- Covers the two gear wheels of a reducer and carries its lifting points; 25 a year.
- Datum: centre of the housing at the split.
- Wheels: 260 mm across, centred on the split at ±152.4 mm lengthwise.
- Two bearing bars, 616 mm long and 95 mm high, stand 184 mm apart. Side plates, 8 mm thick, rise from their inner edges to the hood.
- The lower housing meets the hood's ends at the split, oil-tight. A joint flange is welded round each end.
- On top: an inspection cover, 148 × 228 mm, with six M8 screws at ±61 mm across and 0, ±101 mm along. The teeth must be visible through its opening.
- Two M12 eyebolts at ±247 mm lift the whole unit, about 365 kg with oil. Each has a 12 mm thick boss under the hood.
- A nameplate takes two M4 screws on one end.

One strip of 8 mm S235, laser-cut and bent down at both ends, makes the top and both end faces with no weld across the corners. The inner bend radius is 24 mm, three thicknesses, which is easy on the plate.

The inside height of 141.8 mm clears the wheels by 11.8 mm. The ends fit over the 616 mm bars and clear the wheel tips by 25.6 mm. At 216 mm wide, the strip overhangs each side plate by 8 mm, a ledge for the fillet weld, and laps 16 mm onto each bar end.

The inspection window is 94 × 174 mm and leaves a 27 mm sealing land all round under the cover. M8 screws get six pitches in the plate. An M12 eyebolt would get fewer than five, so its thread continues through the boss, 20 mm in all.

The holes are tapped and the split edge is faced after welding.

CAD program (CadQuery, mm):

```python
"""Hood."""

import cadquery as cq

INCH = 25.4
SPLIT_Z = 13 * INCH
BAR_L = 616
HOOD_W, HOOD_Z, HOOD_T, HOOD_R = 216, 480, 8, 24
HOOD_H, HOOD_Y = HOOD_Z - SPLIT_Z, BAR_L / 2 + HOOD_T
EYE_Y, EYE_M = 247, 12
COVER_GRID = (122, 101, 2, 3)
COVER_M = 8
WINDOW = (94, 174, 12)
NAMEPLATE_Z = 428
NAME_SCREWS = [(-55, -5), (55, -5)]
NAME_M = 4

inside = (
    cq.Workplane("XY")
    .box(HOOD_W, BAR_L, HOOD_H - HOOD_T, centered=(True, True, False))
    .edges("|X and >Z")
    .fillet(HOOD_R)
)
window = cq.Sketch().rect(WINDOW[0], WINDOW[1]).vertices().fillet(WINDOW[2])

hood = (
    cq.Workplane("XY")
    .box(HOOD_W, 2 * HOOD_Y, HOOD_H, centered=(True, True, False))
    .edges("|X and >Z")
    .fillet(HOOD_R + HOOD_T)
    .cut(inside)
)
hood = (
    hood.faces(">Z")
    .workplane(origin=(0, 0, 0))
    .placeSketch(window)
    .cutBlind(-HOOD_T)
)
hood = (
    hood.faces(">Z")
    .workplane(origin=(0, 0, 0))
    .rarray(*COVER_GRID)
    .hole(COVER_M, HOOD_T)
)
hood = (
    hood.faces(">Z")
    .workplane(origin=(0, 0, 0))
    .pushPoints([(0, -EYE_Y), (0, EYE_Y)])
    .hole(EYE_M, HOOD_T)
)
hood = (
    hood.faces("<Y")
    .workplane(origin=(0, 0, NAMEPLATE_Z - SPLIT_Z))
    .pushPoints(NAME_SCREWS)
    .hole(NAME_M, HOOD_T)
)

result = hood
```
